The last spur gear before the reducer that tilts a robot's wrist; 100 a year.

- Datum: the shoulder on the reducer's input shaft. The seat beyond it is 30.012 mm, and a bearing's inner ring begins at 26. The gear is clamped between the two.
- A key 8 wide and 18 long stands 3 mm out, centred at 13.5.
- The driving idler has 34 teeth, module 2, 20°, on an axis 118 mm away, with teeth from 10 to 24.
- The reducer's end face lies at 8. Round the shaft it has a 42 mm bore that turns at a different speed.
- A cover leaves a radius of 100 mm; its bearing boss, 64 mm across, begins at 27.
- Peak torque 72 N m, reversing, 1,100 r/min.
- Grease; backlash shows at the tool. Tooth grinding is done by an outside shop.

At 118 mm from a 34-tooth idler the gear has 84 teeth of module 2 and measures 172 mm across, inside the cover's 200 mm.

The teeth run from 10 to 24 and match the idler. That leaves 2 mm to the reducer's face and 3 mm to the cover's boss. The hub is 40 mm across, so it can dip into the reducer's 42 mm bore and reach the shaft's shoulder.

This costs metal: at the keyway's corners the hub is only 1.3 mm thick. The toothed disc, which is solid, covers 12.5 mm of the key. On that length alone the peak gives 72 / 0.015 / (12.5 × 3) = 128 MPa.

It is turned, broached and hobbed from 16MnCr5, then case-hardened. Bore and flanks are ground last, the flanks by the outside shop. Tooth force is 72 / 0.084 = 860 N over 14 mm of width.

The part in CadQuery (millimetres):

```python
"""Bend gear."""

import math
import cadquery as cq

BREAK = 0.4
KEY_DEPTH = 3.3  # DIN 6885 B: depth in the hub

# A spur gear: teeth from z = `at` over `width`, with a hub of `hub` over the rest of its length.
module, teeth = 2, 84
at, width, length = 10, 14, 26
hub, bore, key = 40, 30, 8

BACKLASH = 0.02  # modules off each tooth's thickness; after hardening a gear shop grinds the flanks to ISO 1328 grade 6, good for 15 m/s

pitch = module * teeth / 2
root, tip = pitch - 1.25 * module, pitch + module


def half_tooth(radius):
    """Half the angle of a 20 degree involute tooth at a radius, in radians."""
    base = pitch * math.cos(math.radians(20))
    pressure = math.acos(min(base / radius, 1))
    return (math.pi / 2 - BACKLASH) / teeth + math.tan(math.radians(20)) - math.radians(20) - math.tan(pressure) + pressure


def flank_point(tooth, radius, side):
    angle = 2 * math.pi * tooth / teeth + side * half_tooth(radius)
    return (radius * math.cos(angle), radius * math.sin(angle))


def gear_outline(plane):
    radii = [root + (tip - root) * (n / 6) ** 2 for n in range(7)]
    sketch = plane.moveTo(*flank_point(0, root, -1))
    for k in range(teeth):
        rising = [flank_point(k, r, -1) for r in radii]
        falling = [flank_point(k, r, 1) for r in radii[::-1]]
        sketch = (
            sketch.spline(rising[1:], includeCurrent=True)
            .lineTo(*falling[0])
            .spline(falling[1:], includeCurrent=True)
        )
        if k < teeth - 1:
            sketch = sketch.lineTo(*flank_point(k + 1, root, -1))
    return sketch.close()


# The toothed rim, with the tips of its teeth broken at both ends
blank = (
    cq.Workplane("XZ")
    .polyline([
        (0, at),
        (tip - BREAK, at),
        (tip + 1, at + BREAK + 1),
        (tip + 1, at + width - BREAK - 1),
        (tip - BREAK, at + width),
        (0, at + width),
    ])
    .close()
    .revolve(360, (0, 0, 0), (0, 1, 0))
)
rim = gear_outline(cq.Workplane("XY", origin=(0, 0, at))).extrude(width).intersect(blank)

# The hub and its bore, each outer edge broken
wheel = (
    cq.Workplane("XY")
    .circle(hub / 2)
    .extrude(length)
    .faces("<Z or >Z")
    .edges()
    .chamfer(BREAK)
    .union(rim)
    .cut(cq.Workplane("XY").circle(bore / 2).extrude(length))
    .faces("<Z or >Z")
    .edges(cq.selectors.RadiusNthSelector(0))
    .chamfer(BREAK)
)

# Hub keyway
keyway = cq.Workplane("XY").rect(bore / 2 + KEY_DEPTH, key, centered=(False, True)).extrude(length)

result = wheel.cut(keyway)
```
